A robot carries a drum of optical fibre on a fixed axle that stands out from one side of a bracket. The signal has to get from the turning drum through the axle.

Distances are from the bracket's outer face. The bracket is a 4 mm aluminium plate with a 10.2 mm hole, open behind. The drum's hub turns on two ball bearings, 12 x 24 x 6 mm, at 17 to 23 and at 32 to 38. Nearer the bracket, the hub's bore is 13 mm.

A rotary fibre joint, 7 mm across and 22 mm long, must sit fixed in the axle's free end. Its 3 mm fibre leaves behind the bracket.

Allow 100 N across the axle, 43 mm out, for drum, fibre and jolts. It is splashed with rain. 40 a year.

The axle is held at one end only, so the section at the bracket decides. I thread that end M10 x 1 for a nut behind the plate; the 12 mm journal forms the shoulder in front. A 5 mm hole runs right through for the fibre. At the thread's root the section modulus is 59 mm³, so 100 N x 43 / 59 = 73 MPa, with a wide margin in 42CrMo4. The fine thread keeps more metal round the hole than a coarse one.

An axle that is round all over can't be held while its nut is tightened, as hub and bearings cover it in front. So the threaded end has two flats 8 mm across on its last 5 mm, where a spanner holds it behind a thin nut of 5 mm. With the 4 mm plate, that takes the end to 14 mm behind the bracket's outer face. The flats leave 1.5 mm of wall beside the fibre's hole.

A 15 mm collar from 23 to 32 spaces the two bearings. The journals are 12.01 mm for a light press and pass the hub's 13 mm bore with 0.5 mm all round. The free end is bored 7 mm, 22 mm deep, for the rotary joint, which still leaves 2.5 mm of wall under the bearing.

It is turned, drilled through, milled on its two flats and nickel-plated against rain.

The part in FreeCAD (millimetres):

```python
"""Spool axle."""

import FreeCAD as App
import Part
from FreeCAD import Vector

K6 = 0.01
SPOOL_SEATS = (17, 32)
SPOOL_HUB_END = 38
ROTARY_JOINT = (7, 22)
THREAD_END = -14
FLATS = (8, 5)  # width across and length; a spanner holds the axle here, behind its nut
BORE = 5
EDGE = 0.3  # chamfer on the outer edges

end = SPOOL_HUB_END - 0.5
thread = 10 / 2
seat = (12 + K6) / 2
collar = 15 / 2
collar_start = SPOOL_SEATS[0] + 6
collar_end = SPOOL_SEATS[1]
joint = ROTARY_JOINT[0] / 2
joint_end = end - ROTARY_JOINT[1]

# The half section of the turned piece, as (radius, z)
section = [
    (BORE / 2, THREAD_END),
    (thread - EDGE, THREAD_END),
    (thread, THREAD_END + EDGE),
    (thread, 0),
    (seat - EDGE, 0),
    (seat, EDGE),
    (seat, collar_start),
    (collar - EDGE, collar_start),
    (collar, collar_start + EDGE),
    (collar, collar_end - EDGE),
    (collar - EDGE, collar_end),
    (seat, collar_end),
    (seat, end - EDGE),
    (seat - EDGE, end),
    (joint, end),
    (joint, joint_end),
    (BORE / 2, joint_end),
]
points = [Vector(r, 0, z) for r, z in section]
profile = Part.Face(Part.makePolygon(points + points[:1]))
axle = profile.revolve(Vector(0, 0, 0), Vector(0, 0, 1), 360)

width, length = FLATS
flats = [
    Part.makeBox(12, width, length, Vector(-6, y, THREAD_END))
    for y in (width / 2, -1.5 * width)
]
axle = axle.cut(flats).removeSplitter()

result = axle
Part.show(result)
```
